A model's solar wing must show 8 columns and 18 rows of red cells with black lines between them.
- The panel is 272 x 384 mm, black, with 3 mm corner radii. Columns run along the 384 mm side.
- A red film already covers the field where the cells go. This part makes the lines.
- Along one long edge, a hinge leaf and two stop posts stand on the panel's face. They reach up to 20.5 mm in from that edge, and nothing may lie under them.
- The wing is handled every week by its edges, so nothing should catch or peel.
- The lines should be straight and sharp at arm's length.
- Ten a year.

Painting 144 cells with sharp edges means masking each one. I cut the lines as a single grid instead, from black self-adhesive PET, and lay it over the red film. A laser cuts all the windows in one pass and keeps them in line.

Each window is 27 x 17.5 mm, at a pitch of 30.5 x 21 mm, which leaves bars 3.5 mm wide. The sheet is 0.5 mm thick, so the bars stay straight while the grid is laid and the cells sit slightly sunk.

The field starts 21.75 mm from the hinged edge, just clear of the stop posts, and is 250.25 mm wide. On the other three sides it runs flush with the panel, with the same 3 mm corners, so no step is left there for a finger to lift. The border there is wider than the bars, at 6.25 mm on the long side and 4.75 at the ends.

CAD program (CadQuery, mm):

```python
"""Cell grid. x counts from the hinge's axis, 0.5 mm outside the panel's hinged edge; the glued face lies on z = 0."""

import cadquery as cq

HINGE_GAP = 0.5  # from the hinge's axis to the panel's edge
PANEL_W, PANEL_H, PANEL_R = 272, 384, 3
CELL_COLUMNS, CELL_ROWS, CELL_PITCH, CELL_GAP, CELL_MARGIN = 8, 18, (30.5, 21), 3.5, 24
GRID_T = 0.5


def cell_field():
    """The outline of the red sheet and its grid, which are laid flush with the panel's three free edges."""
    inner, outer = CELL_MARGIN - CELL_GAP / 2, HINGE_GAP + PANEL_W
    return (
        cq.Sketch()
        .push([((inner + outer) / 2, 0)])
        .rect(outer - inner, PANEL_H)
        .reset()
        .vertices(">X")
        .fillet(PANEL_R)
        .reset()
    )


across, along = CELL_PITCH
cells = (
    cq.Workplane("XY", origin=(CELL_MARGIN + CELL_COLUMNS * across / 2, 0, 0))
    .rarray(across, along, CELL_COLUMNS, CELL_ROWS)
    .rect(across - CELL_GAP, along - CELL_GAP)
    .extrude(GRID_T)
)
grid = cq.Workplane("XY").placeSketch(cell_field()).extrude(GRID_T).cut(cells)

result = grid
```
